- Cross tie between the two front uprights of a chute's bracket. It keeps them parallel, so that the chute fits between them.
- The uprights are 40 mm square slot profile with facing sides 300 mm apart.
- One M6 × 40 cap screw comes through each upright, on the tie's centre line. Its head sits 13 mm deep in the outer slot, so 27 mm of the screw is used up in the upright.
- A knock on the chute can push or pull the tie with about 300 N along its length.
- It is in plain view on the operator's side of an indoor machine.
- 40 a year.

The length is the spacing: sawn square to 300 mm, the tie's end faces set the uprights parallel when the screws are pulled up. Wide ends do this better than a thin bar, so I take 40 × 40 mm slot profile, which covers the uprights' full width.

The profile has a 5 mm port along its middle, which is the core size for M6. Each end is tapped 24 mm deep, and no other machining is needed. The screw has 40 − 27 = 13 mm left for the thread, about twice its diameter. The 300 N along the tie is small for an M6 screw.

The material is 6063-T6, anodised because the piece is in view.

CAD program (build123d, mm):

```python
"""Bracket tie."""

from build123d import *

X = Vector(1, 0, 0)
Y = Vector(0, 1, 0)
SIDES = NEAR, FAR = -1, 1
SLOT_MOUTH, SLOT_LIP, SLOT_WIDE, SLOT_KNEE, SLOT_FLOOR, SLOT_DEPTH = 10.5, 4, 20, 8, 11, 13
PROFILE = 40
PROFILE_R = 2
PORT_D = 5
PORT_TAP = 24
CHUTE_W = 300


def facing(point, way):
    """A place at point whose z axis lies along way."""
    return Plane(point, x_dir=Y if abs(way.X) > 0.9 else X, z_dir=way).location


def corners(a, b):
    return [(s * a / 2, t * b / 2) for s in SIDES for t in SIDES]


def boss(points, way, d, length, mode=Mode.ADD):
    """Round bosses that start at points and run along way."""
    with Locations(*[facing(p, way) for p in points]):
        Cylinder(d / 2, length, align=(Align.CENTER, Align.CENTER, Align.MIN), mode=mode)


def drill(points, way, d, depth):
    boss(points, way, d, depth, Mode.SUBTRACT)


def outline(*points, mode=Mode.ADD):
    """In a sketch: a polygon through the points, counter-clockwise."""
    Polygon(*points, align=None, mode=mode)


def discs(points, d, mode=Mode.ADD):
    with Locations(*points):
        Circle(d / 2, mode=mode)


def holes(points, d):
    discs(points, d, Mode.SUBTRACT)


def t_slots(*places):
    """In a sketch: slots whose mouths lie at (u, v) and open toward the angle given."""
    half = [(0, SLOT_MOUTH), (SLOT_LIP, SLOT_MOUTH), (SLOT_LIP, SLOT_WIDE), (SLOT_KNEE, SLOT_WIDE), (SLOT_DEPTH, SLOT_FLOOR)]
    with Locations(*[Location((u, v, 0), angle) for u, v, angle in places]):
        outline(*[(-deep, wide / 2) for deep, wide in half], *[(-deep, -wide / 2) for deep, wide in half[::-1]], mode=Mode.SUBTRACT)


def profile_section(plane, cells=1, turn=0):
    """Slot profile 40 x 40, or 40 x 80 with two cells along v."""
    middles = [PROFILE * (k - (cells - 1) / 2) for k in range(cells)]
    with BuildSketch() as section:
        RectangleRounded(PROFILE, PROFILE * cells, PROFILE_R)
        t_slots(*[(s * PROFILE / 2, v, 90 - 90 * s) for s in SIDES for v in middles], *[(0, s * PROFILE * cells / 2, 90 * s) for s in SIDES])
        holes([(0, v) for v in middles], PORT_D)
        with Locations(*corners(PROFILE - 10, PROFILE * cells - 10)):
            Rectangle(5, 5, mode=Mode.SUBTRACT)
        if cells == 2:
            quarter = [(17.5, 7.5), (10.5, 7.5), (5, 12.5)]
            half = quarter + [(-u, v) for u, v in quarter[::-1]]
            outline(*half, *[(-u, -v) for u, v in half], mode=Mode.SUBTRACT)
    return plane * Rot(0, 0, turn) * section.sketch


def tapped_ports(points, way, length):
    drill(points, way, 6, PORT_TAP)
    drill([Vector(p) + way * length for p in points], -way, 6, PORT_TAP)


with BuildPart() as tie:
    extrude(profile_section(Plane.YZ), amount=CHUTE_W)
    tapped_ports([(0, 0, 0)], X, CHUTE_W)

result = tie.part
```
